- Turns the ball screw nut that lifts a robot's tool shaft. Datum: the nut's end face, z = 0, with +z away from the nut.
- Nut: 39 mm across, six M5 threads, 8 deep, on a 31 mm circle. A 20 mm shaft runs through it.
- A fixed ring with a 46 mm bore surrounds the nut from z = -1 back.
- Another rotating part begins at z = 13.
- Belt: 5MGT, 9 mm wide, from a 20-tooth motor pulley. The nut must turn 1.6 times slower than the motor, at up to 3,125 rpm.
- A separate flange ring keeps the belt on at the free end. Its hub, 42.56 across, 4 long and with a 40 mm bore, is pressed into the pulley.
- Peak torque: 2.7 N m.
- Dry indoor air; 400 a year.

The ratio fixes the teeth: 20 x 1.6 = 32, which makes the pulley 49.8 mm across. At this volume I saw blanks from toothed 6061 bar and turn them, so no teeth have to be cut. The peak belt pull is only 2.7 / 0.0255 = 106 N, so aluminium is enough.

- **Width:** 11 mm, the belt plus 1 mm on each side.
- **Centring:** a lip reaches 3 mm back over the nut's 39 mm rim. It is 44 mm outside and clears the fixed 46 mm bore by 1 mm.
- **Screws:** six M5 clamp a web 6 mm thick. Their heads, 5 mm high, lie in a recess 5 mm deep and end flush, clear of the part beyond.
- **Flange seat:** the same recess, 42.5 mm across, takes the flange ring's hub. The screw heads fit inside its 40 mm bore, and 1.6 mm of metal remains under the tooth grooves.
- **Shaft hole:** 22 mm, so the shaft runs free.

CAD program (CadQuery, mm):

```python
"""Screw nut pulley."""

from math import cos, pi, radians, sin, sqrt
import cadquery as cq

CLEARANCE = {3: 3.4, 4: 4.5, 5: 5.5, 6: 6.6, 8: 9, 12: 13.5}

lead_in = 0.5
screw_d = 39
screw_circle = 31
shaft_hole_d = 22

belt_width = 9
nut_teeth = 32
flange_seat = 42.5
belt_pitch = 5
pitch_line = 0.57
gap_depth, gap_r, gap_flank, tooth_r = 2, 1.45, 14, 0.5  # a 5MGT groove: depth, root radius, lean of the flanks, tip radius
pulley_margin, pulley_web, pulley_pilot = 1, 6, 3
pulley_w = belt_width + 2 * pulley_margin


def tip_r(teeth):
    return teeth * belt_pitch / 2 / pi - pitch_line


def pulley_outline(teeth):
    """Each groove has a round root, flanks that open outward, and rounded tips."""
    r, flank = tip_r(teeth), radians(gap_flank)
    root = cq.Vector(r - gap_depth + gap_r, 0)
    along, out = cq.Vector(cos(flank), sin(flank)), cq.Vector(-sin(flank), cos(flank))
    foot = root + out * (gap_r + tooth_r)
    centre = foot + along * (sqrt((r - tooth_r) ** 2 - foot.dot(out) ** 2) - foot.dot(along))
    a, b, c = root + out * gap_r, centre - out * tooth_r, centre.normalized() * r
    tip = centre + ((b + c) * 0.5 - centre).normalized() * tooth_r
    a2, b2, c2, tip2 = (cq.Vector(p.x, -p.y) for p in (a, b, c, tip))
    bottom, land = cq.Vector(r - gap_depth, 0), cq.Vector(r, 0)
    pitch = 2 * pi / teeth

    def turned(p, k):
        angle = k * pitch
        return (p.x * cos(angle) - p.y * sin(angle), p.x * sin(angle) + p.y * cos(angle))

    outline = cq.Workplane("XY").moveTo(*turned(c2, 0))
    for k in range(teeth):
        outline = (
            outline.threePointArc(turned(tip2, k), turned(b2, k))
            .lineTo(*turned(a2, k))
            .threePointArc(turned(bottom, k), turned(a, k))
            .lineTo(*turned(b, k))
            .threePointArc(turned(tip, k), turned(c, k))
            .threePointArc(turned(land, k + 0.5), turned(c2, k + 1))
        )
    return outline.close()


def rim(r):
    return lambda e: e.geomType() == "CIRCLE" and abs(e.radius() - r) < 1e-4


# z = 0 bears on the nut, which lies toward -z; a flange is pressed into the recess
pilot, recess = screw_d / 2, flange_seat / 2

pulley = (
    pulley_outline(nut_teeth)
    .extrude(pulley_w)
    .union(cq.Workplane("XY").circle(pilot + 2.5).extrude(-pulley_pilot))
    .cut(cq.Workplane("XY").circle(pilot).extrude(-pulley_pilot))
    .cut(cq.Workplane("XY", origin=(0, 0, pulley_web)).circle(recess).extrude(pulley_w - pulley_web))
    .cut(cq.Workplane("XY").circle(shaft_hole_d / 2).extrude(pulley_web))
)
pulley = pulley.faces("<Z").edges().filter(rim(pilot)).chamfer(lead_in)
pulley = pulley.faces(">Z").edges().filter(rim(recess)).chamfer(0.3)

nut_holes = (
    cq.Workplane("XY")
    .polarArray(screw_circle / 2, 30, 360, 6)
    .circle(CLEARANCE[5] / 2)
    .extrude(pulley_web)
)

result = pulley.cut(nut_holes)
```
